- Job: the C-shaped body of a hand micrometer. It holds a fixed anvil opposite a moving spindle.
- Datum: measuring axis, x = 0 at mid-throat. Throat: x = ±29, at least 28 mm deep.
- Anvil: Ø4 press shank, 5.2 long; Ø6.49 shoulder seated at x = −29.5.
- Guide barrel: Ø12.03 spigot pressed in from x = 46. A Ø14.8 sleeve butts on that face.
- Lock screw, M5, radial at x = 37.3, passes freely. Its O-ring (Ø5 to Ø7) lies on a flat 7.4 from the axis.
- Lock lever's lug: 0.9 wide, on a 4.2 radius about the screw, tip 6.9 from the axis. Open, it spans 1–37° from straight down, away from the anvil. It stops there and swings 70° toward the anvil.
- Grip covers on both sides: M2.5 screws at x = ±22.75, 50.8 below the axis.
- Loads: opens 2 µm at most under 10 N; survives 940 N.
- Oil, coolant mist; 5,000 a year.

Stiffness decides the section. With 7 mm thickness, a base 29.5 mm deep and arms about 17 mm wide, 10 N opens the throat about 1.5 µm: 0.5 in the base and 1.0 in the arms. At 940 N the arm's root sees 940 × 32.5 / 421 = 73 MPa, so strength is no issue.

C45 steel is drop-forged, because the boss is 16.5 mm thick and the rest only 7. The dies part on the mid-plane, with 5° draft and 1.5 mm edge radii. The anvil seat and the boss's end carry 1 mm of stock and are milled. The throat is 32.5 mm deep with 11 mm corners.

The boss leaves 2.25 mm round the 12 mm bore. A 9 mm spot face at 7.4 mm takes the O-ring, and a curved track 0.85 mm deep in it stops the lug. They thin the boss to 1.4 mm under the spot face and 0.6 mm under the track, where the pressed-in barrel backs it. Both press bores are chamfered to start the fits. The cover holes go right through, so one pair serves both sides. Paint keeps off rust.

The part in FreeCAD (millimetres):

```python
"""Frame."""

import FreeCAD as App
import Part
from FreeCAD import Vector
from math import atan2, cos, degrees, radians, sin, sqrt, tan

EDGE = 0.3
FRAME_T, DRAFT, FRAME_EDGE_R = 7, 5, 1.5  # thickness and forging draft
THROAT_X, THROAT_DEPTH, THROAT_R = 29, 32.5, 11
FRAME_DEPTH, HEEL_R, FLANK_ANGLE = 62, 24, 10
WAIST_X, WAIST_DEPTH = 44.5, 12.5
ARM_X, ARM_TOP, SCOOP_R, KNEE_R, NECK_R = 37.5, 4.2, 10, 2.5, 10
BOSS_D, BOSS_END, BOSS_BLEND, BOSS_SHOULDER = 16.5, 46, 2, 4.5
ANVIL_SEAT, PAD_DEPTH = -29.5, 4
BOSS_BORE = 12
SEAT_STOCK, PAD_RAMP, PAD_R = 1, 1.5, 3  # forged on the boss's end and the anvil's seat, and milled off
ANVIL_BORE, ANVIL_REAMED, ANVIL_DRILLED, REAM_STOCK = 4, 5.4, 6, 0.2
LOCK_X, LOCK_SPOT_D = 37.3, 9
LOCK_SPOT_Z, LOCK_CLEAR_D = 7.4, 5.2
LEVER_ANGLE = 12
LUG_R = 4.2
LUG_W = 0.9
LUG_START = 19
TRACK_W, TRACK_DEPTH, TRACK_ARC = 1.5, 0.85, 94
TRACK_START = LEVER_ANGLE + LUG_START - degrees((TRACK_W - LUG_W) / 2 / LUG_R)
SHIELD_HOLES = [(-22.75, -50.8), (22.75, -50.8)]
SHIELD_SCREW = (2.5, 0.45, 5, 4.7, 1.5)  # ISO 7046

ORIGIN, X_AXIS, Z_AXIS = Vector(0, 0, 0), Vector(1, 0, 0), Vector(0, 0, 1)


def point_length(d):
    return d / 2 / tan(radians(59))


def track_point(r, angle):
    """A point at r from the lever's pivot, angle degrees right of straight down."""
    return Vector(r * sin(radians(angle)), -r * cos(radians(angle)), 0)


def line(start, end):
    return Part.LineSegment(start, end).toShape()


def arc(start, middle, end):
    return Part.Arc(start, middle, end).toShape()


def fillet_arc(start, end, centre):
    """The shorter arc from start to end."""
    radius = (start - centre).Length
    return arc(start, centre + (start + end - centre * 2).normalize() * radius, end)


def frame_outline():
    """The edges of the outline at the parting plane, counterclockwise."""
    heel = WAIST_X + (FRAME_DEPTH - WAIST_DEPTH) * tan(radians(FLANK_ANGLE))
    scoop_run = SCOOP_R - WAIST_X + ARM_X
    scoop_rise = sqrt(SCOOP_R**2 - scoop_run**2)
    scoop_top = scoop_rise - WAIST_DEPTH
    half_scoop = atan2(scoop_rise, scoop_run) / 2
    scoop_mid = Vector(-ARM_X - SCOOP_R * (1 - cos(half_scoop)), scoop_top - SCOOP_R * sin(half_scoop), 0)
    forged_end, top = BOSS_END + SEAT_STOCK, BOSS_D
    pad = [(-THROAT_X, -PAD_DEPTH), (ANVIL_SEAT + SEAT_STOCK, PAD_RAMP - PAD_DEPTH)]
    points = [(-WAIST_X, -WAIST_DEPTH), (-heel, -FRAME_DEPTH), (heel, -FRAME_DEPTH), (WAIST_X, -WAIST_DEPTH),
              (forged_end, -BOSS_SHOULDER), (forged_end, top), (THROAT_X, top), (THROAT_X, -THROAT_DEPTH),
              (-THROAT_X, -THROAT_DEPTH), *pad, (ANVIL_SEAT + SEAT_STOCK, top), (-ARM_X, top), (-ARM_X, scoop_top)]
    points = [Vector(x, y, 0) for x, y in points]
    # corner radii from the first heel to the top of the anvil arm
    radii = [HEEL_R, HEEL_R, NECK_R, NECK_R, 0, 0, THROAT_R, THROAT_R, PAD_R, PAD_R, 0, 0]

    # knee, between the scoop and the flank
    waist = points[0]
    flank = (points[1] - waist).normalize()
    inset = waist + Z_AXIS.cross(flank) * KNEE_R
    scoop_centre = Vector(-ARM_X - SCOOP_R, scoop_top, 0)
    reach = inset - scoop_centre
    along = reach.dot(flank)
    run = sqrt(along**2 - reach.dot(reach) + (SCOOP_R + KNEE_R) ** 2) - along
    knee_centre = inset + flank * run
    knee_start = scoop_centre + (knee_centre - scoop_centre) * (SCOOP_R / (SCOOP_R + KNEE_R))
    knee_end = waist + flank * run

    outline = []
    here = knee_end
    for before, corner, after, radius in zip(points, points[1:], points[2:], radii):
        if radius:
            back = (before - corner).normalize()
            ahead = (after - corner).normalize()
            half = back.getAngle(ahead) / 2
            start = corner + back * (radius / tan(half))
            end = corner + ahead * (radius / tan(half))
            centre = corner + (back + ahead).normalize() * (radius / sin(half))
            outline += [line(here, start), fillet_arc(start, end, centre)]
            here = end
        else:
            outline.append(line(here, corner))
            here = corner
    outline += [
        line(here, points[-1]),
        arc(points[-1], scoop_mid, knee_start),
        fillet_arc(knee_start, knee_end, knee_centre),
    ]
    return outline


def make_drafted(outline, height):
    """A solid that rises from the outline and narrows by the draft."""
    inset = height * tan(radians(DRAFT))

    def inward(edge, parameter):
        return Z_AXIS.cross(edge.tangentAt(parameter))

    feet, heads = [], []
    for previous, edge in zip(outline[-1:] + outline[:-1], outline):
        a = inward(previous, previous.LastParameter)
        b = inward(edge, edge.FirstParameter)
        foot = edge.valueAt(edge.FirstParameter)
        feet.append(foot)
        heads.append(foot + Z_AXIS * height + (a + b) * (inset / (1 + a.dot(b))))

    walls, rim = [], []
    for edge, foot, head, next_foot, next_head in zip(
        outline, feet, heads, feet[1:] + feet[:1], heads[1:] + heads[:1]
    ):
        if isinstance(edge.Curve, Part.Circle):
            first, last = edge.ParameterRange
            middle = (first + last) / 2
            circle = edge.Curve
            walls.append(line(foot, head).revolve(circle.Center, circle.Axis, degrees(last - first)))
            rim.append(arc(head, edge.valueAt(middle) + Z_AXIS * height + inward(edge, middle) * inset, next_head))
        else:
            walls.append(Part.Face(Part.makePolygon([foot, next_foot, next_head, head, foot])))
            rim.append(line(head, next_head))
    caps = [Part.Face(Part.Wire(outline)), Part.Face(Part.Wire(rim))]
    return Part.Solid(Part.Shell(walls + caps))


def plate_section(y, end_edges):
    """A section across X: the plate up to y, closed by the given edges from its upper to its lower face."""
    z = FRAME_T / 2
    plate = Part.makePolygon([
        Vector(0, y, -z),
        Vector(0, -2 * FRAME_DEPTH, -z),
        Vector(0, -2 * FRAME_DEPTH, z),
        Vector(0, y, z),
    ])
    return Part.Face(Part.Wire(plate.Edges + end_edges))


def make_forging():
    """The frame as it leaves the dies: parted at z = 0, the spindle's axis along X."""
    # anvil arm, round on top
    z = FRAME_T / 2
    y = ARM_TOP - z
    arm_end = arc(Vector(0, y, z), Vector(0, ARM_TOP, 0), Vector(0, y, -z))
    arm = plate_section(y, [arm_end]).extrude(Vector(-FRAME_DEPTH, 0, 0))
    # boss, blended into its arm
    boss_r = BOSS_D / 2
    y = -sqrt((boss_r + BOSS_BLEND) ** 2 - (z + BOSS_BLEND) ** 2)
    upper = Vector(0, y, z + BOSS_BLEND)
    lower = Vector(0, y, -z - BOSS_BLEND)
    upper_end = upper * (boss_r / (boss_r + BOSS_BLEND))
    lower_end = lower * (boss_r / (boss_r + BOSS_BLEND))
    section = plate_section(y, [
        fillet_arc(Vector(0, y, z), upper_end, upper),
        arc(upper_end, Vector(0, boss_r, 0), lower_end),
        fillet_arc(lower_end, Vector(0, y, -z), lower),
    ])
    blank = arm.fuse(section.extrude(Vector(FRAME_DEPTH, 0, 0))).removeSplitter()

    drafted = make_drafted(frame_outline(), BOSS_D / 2 + 1)
    walls = drafted.Shells[0]
    skin = blank.Shells[0]

    def on_rim(edge):
        middle = edge.valueAt((edge.FirstParameter + edge.LastParameter) / 2)
        point = Part.Vertex(middle)
        return middle.z > 0.1 and max(walls.distToShape(point)[0], skin.distToShape(point)[0]) < 1e-3

    half = drafted.common(blank).removeSplitter().Solids[0]
    half = half.makeFillet(FRAME_EDGE_R, [edge for edge in half.Edges if on_rim(edge)])
    return half.fuse(half.mirror(ORIGIN, Z_AXIS)).removeSplitter()


# milled: the boss's end and the anvil's seat
boss_milling = Part.makeBox(BOSS_D, 2 * WAIST_DEPTH, 2 * BOSS_D, Vector(BOSS_END, -WAIST_DEPTH, -BOSS_D))
seat_milling = Part.makeBox(BOSS_D, BOSS_D, 2 * BOSS_D, Vector(ANVIL_SEAT, -PAD_DEPTH, -BOSS_D))

# reamed hole for the anvil, with its chamfer and its drill's point
drill_d = ANVIL_BORE - REAM_STOCK
seat_profile = [
    (0, 0),
    (0, ANVIL_BORE / 2 + EDGE),
    (-EDGE, ANVIL_BORE / 2),
    (-ANVIL_REAMED, ANVIL_BORE / 2),
    (-ANVIL_REAMED, drill_d / 2),
    (-ANVIL_DRILLED, drill_d / 2),
    (-ANVIL_DRILLED - point_length(drill_d), 0),
    (0, 0),
]
seat = Part.Face(Part.makePolygon([Vector(ANVIL_SEAT + x, y, 0) for x, y in seat_profile]))
seat = seat.revolve(ORIGIN, X_AXIS, 360)

track_end = TRACK_START - TRACK_ARC
track_mid = TRACK_START - TRACK_ARC / 2
outer, inner = LUG_R + TRACK_W / 2, LUG_R - TRACK_W / 2
track = Part.Face(Part.Wire([
    arc(track_point(outer, TRACK_START), track_point(outer, track_mid), track_point(outer, track_end)),
    arc(
        track_point(outer, track_end),
        track_point(LUG_R, track_end) + track_point(TRACK_W / 2, track_end - 90),
        track_point(inner, track_end),
    ),
    arc(track_point(inner, track_end), track_point(inner, track_mid), track_point(inner, TRACK_START)),
    arc(
        track_point(inner, TRACK_START),
        track_point(LUG_R, TRACK_START) + track_point(TRACK_W / 2, TRACK_START + 90),
        track_point(outer, TRACK_START),
    ),
]))
track.translate(Vector(LOCK_X, 0, LOCK_SPOT_Z - TRACK_DEPTH))
track = track.extrude(Vector(0, 0, BOSS_D))

# spindle's bore, countersunk at the boss's end
bore = Part.makeCylinder(BOSS_BORE / 2, BOSS_END, ORIGIN, X_AXIS)
countersink_r = (BOSS_BORE + EDGE) / 2
countersink = Part.makeCone(countersink_r, 0, countersink_r, Vector(BOSS_END, 0, 0), Vector(-1, 0, 0))

# lock's hole and spot face
lock_hole = Part.makeCylinder(LOCK_CLEAR_D / 2, BOSS_D / 2, Vector(LOCK_X, 0, 0))
lock_spot = Part.makeCylinder(LOCK_SPOT_D / 2, BOSS_D, Vector(LOCK_X, 0, LOCK_SPOT_Z))

shield_holes = [Part.makeCylinder(SHIELD_SCREW[0] / 2, BOSS_D, Vector(x, y, -BOSS_D / 2)) for x, y in SHIELD_HOLES]

frame = make_forging()
for tool in [boss_milling, seat_milling, bore, countersink, seat, lock_hole, lock_spot, track, *shield_holes]:
    frame = frame.cut(tool)

result = frame.removeSplitter()
Part.show(result)
```
